This plate closes one end of a linear stage's base and stops its carriage. Measure from the middle of the base's end face at the mounting plane: x across, y outward, z up. The base, 165 mm wide, offers M6 threads at x ±73, z 14.5 and 4 mm dowels, 4 mm proud, at x ±61, z 4.5. Two bumpers with M6 studs press at x ±37, z 38, with up to 6.5 kN together in a runaway. Two belt rollers, 18 mm across with a 0.5 mm belt round them, stand upright at x ±58, y 5, from z 31 to 50.5; each has an M4 screw down its axis and an 8 mm collar whose foot is at z 29. A cover rests at z 51, with M3 screws at x ±50, y 14.5. A carrying screw, M4, must pass at x 0, z 43.5. Keep within y 22. Clean room; 400 a year.

The rollers set the thickness. Roller and belt reach y = 14.5, so their rooms are milled to 15, and an 18 mm plate leaves 3 mm of wall behind them. Each room's floor lies at z = 30, with a seat 1 mm deep that locates the collar before its screw is in.

The bumpers push above the end screws and tilt the plate about its lower edge, at z = 0.2. Each M6 then takes 6.5 kN × 37.8 / 14.3 / 2 = 8.6 kN, and an A4-80 screw yields at 12 kN. Their heads are sunk 7 mm. The dowel holes are 4.1 mm, an easy slip fit. That play lets the plate sit 0.05 mm low, and with an underside flush with the mounting plane the stage could bolt down onto its end plates and bend the base. So the underside lies at z = 0.2, and at its lowest the plate still clears the mounting plane by 0.15 mm.

The carrying screw's hole is tapped M6 right through, so a plug closes it in use and an M4 passes when the plug is out. The plate is milled from 6061-T6 in three set-ups, since it has features on its inner, outer and top faces.

The part in build123d (millimetres):

```python
"""End plate."""

import math
from typing import NamedTuple
from build123d import *

LEAD_IN = 0.3  # the dowel holes' mouths are wider than the dowel by this much all round
WIDTH, BASE_L = 165, 348
SIDE = WIDTH / 2
FLANK_Z, SHOULDER_X, SHOULDER_ANGLE = 18, 70, 30
SHOULDER_Z = FLANK_Z + (SIDE - SHOULDER_X) * math.tan(math.radians(SHOULDER_ANGLE))
END_T, END_R = 18, 5
END_Z = 0.2  # underside, clear of the mounting plane even when the dowels' play lets the plate sit low
END_SCREW_X, END_SCREW_Z, END_DOWEL_X, END_DOWEL_Z = 73, 14.5, 61, 4.5
COVER_Z = 51
COVER_SCREW_X, COVER_SCREW_Y = 50, 188.5
LOCK_Z = 43.5  # for carrying and service, an M4 x 60 with a washer, in place of an end plate's plug, draws the carriage onto the bumpers
BUMPER_X = 37
BUMPER_Z = 38
BAND_T = 0.5
BAND_X = 67.5
GUIDE_D = 18
GUIDE_Z = 31
GUIDE_Y = 5
GUIDE_X = BAND_X - BAND_T - GUIDE_D / 2
GUIDE_ROOM, GUIDE_FLOOR = 20, 30
COLLAR_D = 8
COLLAR_H = 2
BOTH = (-1, 1)
DOWN = (0, 0, -1)
AHEAD = (0, 1, 0)
BACK = (0, -1, 0)
ON, UNDER = (Align.CENTER, Align.CENTER, Align.MIN), (Align.CENTER, Align.CENTER, Align.MAX)
PITCH = {2.5: 0.45, 3: 0.5, 4: 0.7, 5: 0.8, 6: 1}
DOWEL_D = 4
DOWEL_IN = 6
DOWEL_SLIP = 4.1


class Holes(NamedTuple):
    """Like holes: their mouths, the way into the metal, and the depth from the mouth."""
    at: list
    way: tuple
    d: float
    depth: float
    blind: bool = False
    pitch: float = 0  # tapped
    reamed: bool = False
    bore: tuple = ()  # counterbore: diameter, depth
    sink: float = 0  # countersink or lead-in: diameter at the mouth
    flat: bool = False  # drilled with a flat bottom

    @property
    def pilot(self):
        """Diameter and depth of the drilled hole."""
        if self.pitch:
            return round(self.d - self.pitch, 2), self.depth + 2 * self.pitch * self.blind
        if self.reamed:
            return round(self.d - 0.2, 1), self.depth + self.blind
        return self.d, self.depth

    def mouths(self, below=0):
        return [Plane(p, z_dir=-Vector(self.way)).location * Pos(0, 0, -below) for p in self.at]

    def seats(self, *places):
        """Where the screws bear, for the piece at each of these places."""
        return [p * m for p in places or [Location()] for m in self.mouths(self.bore[1] if self.bore else 0)]

    def threads(self):
        return [{"male": False, "d": self.d, "pitch": self.pitch, "from": list(p), "to": list(Vector(p) + Vector(self.way) * self.depth)} for p in self.at]


def tapped(at, way, d, depth, blind=True):
    return Holes(at, way, d, depth, blind, PITCH[d])


def doweled(at, way, d, depth=DOWEL_IN + 1, blind=True):
    return Holes(at, way, d, depth, blind, reamed=True, sink=DOWEL_D + 2 * LEAD_IN)


def mirrored(*values):
    return sorted({s * v for v in values for s in BOTH})


END_HOLES = {
    "end screws": Holes([(x, END_T, END_SCREW_Z) for x in mirrored(END_SCREW_X)], BACK, 6.6, END_T, bore=(11, 7)),
    "guide screws": tapped([(x, GUIDE_Y, GUIDE_FLOOR) for x in mirrored(GUIDE_X)], DOWN, 4, 10.5)._replace(bore=(COLLAR_D + 0.1, GUIDE_FLOOR + COLLAR_H - GUIDE_Z)),
    "lock plug": tapped([(0, END_T, LOCK_Z)], BACK, 6, END_T, False),
    "bumper studs": tapped([(x, 0, BUMPER_Z) for x in mirrored(BUMPER_X)], AHEAD, 6, 11),
    "dowels": doweled([(x, 0, END_DOWEL_Z) for x in mirrored(END_DOWEL_X)], AHEAD, DOWEL_SLIP),
    "cover screws": tapped([(x, COVER_SCREW_Y - BASE_L / 2, COVER_Z) for x in mirrored(COVER_SCREW_X)], DOWN, 3, 6),
}


def drill(*tables):
    for h in tables:
        with Locations(*h.mouths()):
            if h.d:
                Cylinder(h.d / 2, h.depth, align=UNDER, mode=Mode.SUBTRACT)
            if h.bore:
                Cylinder(h.bore[0] / 2, h.bore[1], align=UNDER, mode=Mode.SUBTRACT)
            if h.sink:
                mouth = h.bore[0] if h.bore else h.d
                Cone(mouth / 2, h.sink / 2, (h.sink - mouth) / 2, align=UNDER, mode=Mode.SUBTRACT)
        if h.blind:
            d, depth = h.pilot
            with Locations(*h.mouths(depth)):
                Cylinder(d / 2, depth, align=ON, mode=Mode.SUBTRACT)


def symmetric(half):
    """An outline from its right half."""
    return half + [(-x, y) for x, y in reversed(half)]


def corners(sketch, *points):
    return [v for v in sketch.vertices() if any(math.dist((v.X, v.Y), p) < 0.01 for p in points)]


with BuildPart() as plate:
    with BuildSketch(Plane.XZ) as outline:
        Polygon(*symmetric([(SIDE, END_Z), (SIDE, FLANK_Z), (SHOULDER_X, SHOULDER_Z), (SHOULDER_X, COVER_Z)]), align=None)
        fillet(corners(outline, *symmetric([(SHOULDER_X, SHOULDER_Z)])), END_R)
    extrude(amount=-END_T)
    with BuildSketch(Plane.XY.offset(GUIDE_FLOOR)):
        with GridLocations(2 * GUIDE_X, 1, 2, 1):  # rooms of the belt rollers
            SlotCenterToCenter(2 * GUIDE_Y, GUIDE_ROOM, rotation=90)
    extrude(amount=COVER_Z - GUIDE_FLOOR, mode=Mode.SUBTRACT)
    drill(*END_HOLES.values())

result = plate.part
```
